A walking combat robot stands on plastic feet that would slide on a steel floor. Each foot needs a replaceable gripping surface.

Datum: the middle of the foot's sole.
- The sole is 12.7 mm wide, with 3 mm radii along its edges, and flat for 96 mm each way. Then it turns up through 65° on a 16 mm radius, and runs on straight for 50 mm.
- Tapped 10-24 holes lie at 0, ±45 and ±90 mm, and 33 mm up each straight.
- The screws' heads are 9.2 mm across and 1.5 mm high, and must not touch the floor.
- Neighbouring feet pass 1.7 mm to the side.
- One foot may carry 200 N while it pushes.
- The floor is scarred steel with debris, at 5 to 35 °C.
- Six a year.

Rubber grips scarred steel and gives way over debris. Strip bent round a 16 mm heel would pull at its end screws, so the tread is laser-cut from 12.7 mm sheet in its bent shape and lies on the sole without strain. Its width equals the foot's, which keeps the 1.7 mm gap to the next one.

The profile has nubs that rise 2.5 mm from a 3.5 mm base, about 5 mm apart, so the edges bite and dirt has somewhere to go. At each of the seven screws a flat land, 11 mm long and 2.5 mm thick, seats the head. The head's top is then 4 mm from the sole, 2 mm short of the nubs' tips.

The tread runs 42 mm up each straight, past the last screw, so the heel still grips when the robot tilts. The seven 5 mm holes are drilled square to the lands.

The part in build123d (millimetres):

```python
"""Tread. Drawn lying on its side: the middle of the foot's sole is at (0, -81, 6.35), the floor is toward -y, and z runs across the foot's width."""

import math
from build123d import *

LEG_T = 12.7
LEG_SOLE, LEG_HEEL_X, LEG_HEEL_R, LEG_SLOPE = 81, 96, 16, 65
TREAD_T, TREAD_BASE, TREAD_LAND, TREAD_NUB_PITCH, TREAD_RISE = 6, 3.5, 2.5, 5, 42
TREAD_SCREW_SPACING, TREAD_SCREW_RISE = 45, 33
TREAD_HOLE_D = 5


def touch(circle, way, along=0.0, inward=0.0):
    """Where an outline that runs in this direction touches the circle; moved along it, and into the piece."""
    return Vector(*circle[:2]) + Vector(along, inward - circle[2]).rotate(Axis.Z, way)


HEEL = (LEG_HEEL_X, LEG_HEEL_R - LEG_SOLE, LEG_HEEL_R)
HEEL_END = LEG_HEEL_X + LEG_HEEL_R * math.radians(LEG_SLOPE)
TREAD_END = HEEL_END + TREAD_RISE
TREAD_SCREWS = [-HEEL_END - TREAD_SCREW_RISE, *(k * TREAD_SCREW_SPACING for k in range(-2, 3)), HEEL_END + TREAD_SCREW_RISE]


def sole(s, out=0.0):
    """The point that lies s along the leg's sole from its middle, and so far out from it."""
    way = min(max(math.degrees((abs(s) - LEG_HEEL_X) / LEG_HEEL_R), 0), LEG_SLOPE)
    at = touch(HEEL, way, abs(s) - LEG_HEEL_X - LEG_HEEL_R * math.radians(way), -out)
    return Vector(at.X if s >= 0 else -at.X, at.Y)


TREAD_HOLES = [(sole(s) + (0, 0, LEG_T / 2), sole(s) - sole(s, 1)) for s in TREAD_SCREWS]


def tread_outline():
    land = TREAD_NUB_PITCH + 0.5
    starts = [-TREAD_END, *(s + land for s in sorted(TREAD_SCREWS))]
    ends = [*(s - land for s in sorted(TREAD_SCREWS)), TREAD_END]
    points = []
    for start, end in zip(starts, ends):
        count = max(round((end - start) / TREAD_NUB_PITCH), 1)
        for k in range(count):
            points += [sole(start + (end - start) * (k + part) / count, out) for part, out in ((0, TREAD_BASE if k else TREAD_LAND), (0.3, TREAD_T), (0.7, TREAD_T))]
        points.append(sole(end, TREAD_LAND))
    with BuildSketch() as outline:
        with BuildLine():
            Polyline(sole(-HEEL_END), sole(-TREAD_END), *points, sole(TREAD_END), sole(HEEL_END))
            for way in (-1, 1):
                ThreePointArc(*(sole(way * s) for s in (HEEL_END, (HEEL_END + LEG_HEEL_X) / 2, LEG_HEEL_X)))
            Line(sole(-LEG_HEEL_X), sole(LEG_HEEL_X))
        make_face()
    return outline.sketch


with BuildPart() as part:
    extrude(tread_outline(), LEG_T, dir=(0, 0, 1))
    with Locations(*[Plane(at, z_dir=along) for at, along in TREAD_HOLES]):
        Cylinder(TREAD_HOLE_D / 2, 2 * TREAD_T, mode=Mode.SUBTRACT)

result = part.part
```
